A pipettor's handle stands on a load cell that feels pushes of about 3 N. The cell sticks out of the machine's hood and needs a cover that never touches cell or handle.

Zero is where the handle's axis crosses the cell's centre line; x runs back to the hood, z up.

- The cell is 20 mm square and starts at x = -10.
- The hood's flat face is at x = 38. Its window, y = ±15.5 and z = -13 to 14, must be hidden. Screws come from inside the hood through 3.2 mm holes at y = ±9, z = -19.
- The handle's foot, 17 x 10 mm, rises from the cell; its collar begins at z = 18.
- The handle's 4 mm lead comes through the window, along the cell, to a plug on the foot's side. The plug is 8 mm wide and reaches from y = 5 to 9, just under the collar.
- Two screws with 7 mm heads go up through the cell into the foot at x = ±4.5, after the cover is on.

It is wiped with 70% ethanol. 300 a year.

If the cover touched the handle, it would carry part of the push and the cell would read too little. Its top therefore ends 1 mm below the collar, and the foot and its plug rise through a 25 mm hole with at least 2.6 mm all round. Inside, the cell has 6.5 mm on each side, 5 mm above and about 1.7 mm under its front end.

The cover is a shell with 2 mm walls, open toward the hood, so it slips over the cell from the front. Only the 45° slant under its front end is thinner, at 1.4 mm. At 37 mm wide it hides the window.

Its underside slopes down toward the hood, to make room for two 8 mm bosses below the cell. Thread-forming screws bite into their 2.3 mm holes from inside the hood, and none shows. Two 8 mm holes underneath let the handle's screws and their driver through.

A mould would barely pay for a part this small at 300 a year, so it is printed in PA12 and painted white.

CAD program (FreeCAD, mm):

```python
"""Cell cover. Zero is on the handle's axis, 14 mm below the cell's centre line."""

import FreeCAD as App
import Part
from FreeCAD import Vector

HOOD_FLAT = -97
ARM_SCREWS = [(-9, -5), (9, -5)]
HANDLE_X = -135
HANDLE_Z = 32
SPINE_BOLTS = [(-4.5, 0), (4.5, 0)]
UP = Vector(0, 0, 1)
BACK = Vector(1, 0, 0)
ORIGIN = [(0, 0)]


def xy(points, z):
    return [Vector(x, y, z) for x, y in points]


def yz(points, x):
    return [Vector(x, y, z) for y, z in points]


def block(x0, x1, y0, y1, z0, z1):
    return Part.makeBox(x1 - x0, y1 - y0, z1 - z0, Vector(x0, y0, z0))


def bosses(points, way, d, length):
    """Rounds that end at the points, where their faces look along way."""
    return [Part.makeCylinder(d / 2, length, p, way * -1) for p in points]


def pad(x0, x1, y0, y1, z0, z1, r):
    """A block with its upright edges rounded."""
    s = block(x0, x1, y0, y1, z0, z1)
    return s.makeFillet(r, [e for e in s.Edges if e.BoundBox.ZLength > 1])


reach, top, half = HOOD_FLAT - HANDLE_X, HANDLE_Z - 1, 18.5


def solid(w):
    s = pad(w - half, reach + 30, w - half, half - w, top - w - 50, top - w, half - w - 3)

    points = [(-20, 8 + w), (-13, w + 1), (reach + 30, w - 20), (reach + 30, -30), (-20, -30)]
    profile = Part.makePolygon([Vector(x, -20, z) for x, z in points + points[:1]])
    below = Part.Face(profile).extrude(Vector(0, 40, 0))
    bend = Vector(-13, 0, w + 1)
    below = below.makeFillet(10, [e for e in below.Edges if e.CenterOfMass.distanceToPoint(bend) < 0.01])
    s = s.cut(below)

    if not w:
        s = s.makeFillet(2, [e for e in s.Edges if e.CenterOfMass.z > top - 0.01])
    return s


p = solid(0).cut(solid(2))
p = p.fuse(bosses(yz(ARM_SCREWS, reach), BACK, 8, 10) + [block(reach - 10, reach, -17, 17, -9.5, -6)])
p = p.cut(block(reach, reach + 31, -20, 20, -30, top + 1))
p = p.cut(
    bosses(yz(ARM_SCREWS, reach), BACK, 2.3, 9)
    + bosses(xy(ORIGIN, top), UP, 25, 2)
    + bosses(xy(SPINE_BOLTS, 3), UP, 8, 15)
)

result = p.removeSplitter()
Part.show(result)
```
